A camera unit floats on four soft mounts above the plate of a small aircraft, so that rotor vibration stays out of the picture. Design the mount. Heights are from the plate's top face.

- Plate: 1.6 mm thick, hole 2.8 mm.
- Camera unit: a lug 1.2 mm thick with a 2.8 mm hole, its underside at 2.8 mm.
- The most loaded mount carries 14 g at rest, about 0.5 N in a full-power climb. Other parts end the travel after 0.9 mm.
- Rotor imbalance shakes the plate at up to about 920 Hz.
- It must hold both parts together without screws or glue. It goes into the lug first, while the lug can be reached from both sides. After that only the plate's underside is open.
- Nothing may hang lower than -5 mm once it is fitted.
- 80,000 a year.

The mount must be soft at half a newton and yet lock itself into two holes. Moulded silicone can do both in one piece.

- Between plate and lug it is a hollow ball, 5.2 mm across and 2.8 mm high. The cavity widens to 2.4 mm in the middle, so the wall can bulge under load.
- Necks of 2.8 mm fill both holes. Lips of 4.6 mm lock behind them, 0.9 mm wider than the hole all round.
- The upper end is open, with a 1.2 mm bore, so its lip folds inward to pass the lug.
- The lower end is solid. It tapers from the lip to a 2.4 mm tail, thinner than the hole and moulded 12 mm long, so that it can be gripped under the plate. The mount is pulled through the plate by this tail, which is then cut to the 0.5 mm stub shown.
- The stub ends at -3.6 mm, inside the limit.

The model, in CadQuery:

```python
"""Damper. Hollow ball with a neck and a lip at each end; it stands on the plate. The open end is folded into its lug while that can be reached from both sides."""

import cadquery as cq

PLATE_T = 1.6  # the laminate's stock thickness
DECK_Z, DECK_T = 4, 1.2
DAMPER_D = 5.2
DAMPER_NECK = 2.8
DAMPER_BORE = 1.2
DAMPER_LIP_D, DAMPER_LIP_T, DAMPER_LIP_H = 4.6, 0.7, 1.5
DAMPER_TAIL_D = 2.4
DAMPER_STUB = 0.5
DAMPER_H = DECK_Z - DECK_T

neck, lip, bore, tail = DAMPER_NECK / 2, DAMPER_LIP_D / 2, DAMPER_BORE / 2, DAMPER_TAIL_D / 2
low, high = -PLATE_T, DAMPER_H + DECK_T
damper = (
    cq.Workplane("XZ")
    .moveTo(lip, 0)
    .lineTo(neck, 0)
    .lineTo(neck, low)
    .lineTo(lip, low)
    .lineTo(lip, low - DAMPER_LIP_T)
    .lineTo(tail, low - DAMPER_LIP_H)
    .lineTo(tail, low - DAMPER_LIP_H - DAMPER_STUB)
    .lineTo(0, low - DAMPER_LIP_H - DAMPER_STUB)
    .lineTo(0, 0.5)
    .lineTo(bore, 0.5)
    .threePointArc((neck - 0.2, DAMPER_H / 2), (bore, DAMPER_H - 0.5))
    .lineTo(bore, high + DAMPER_LIP_H)
    .lineTo(neck - 0.3, high + DAMPER_LIP_H)
    .lineTo(lip, high + DAMPER_LIP_T)
    .lineTo(lip, high)
    .lineTo(neck, high)
    .lineTo(neck, DAMPER_H)
    .lineTo(lip, DAMPER_H)
    .threePointArc((DAMPER_D / 2, DAMPER_H / 2), (lip, 0))
    .close()
    .revolve(360, (0, 0), (0, 1))
)

result = damper
```
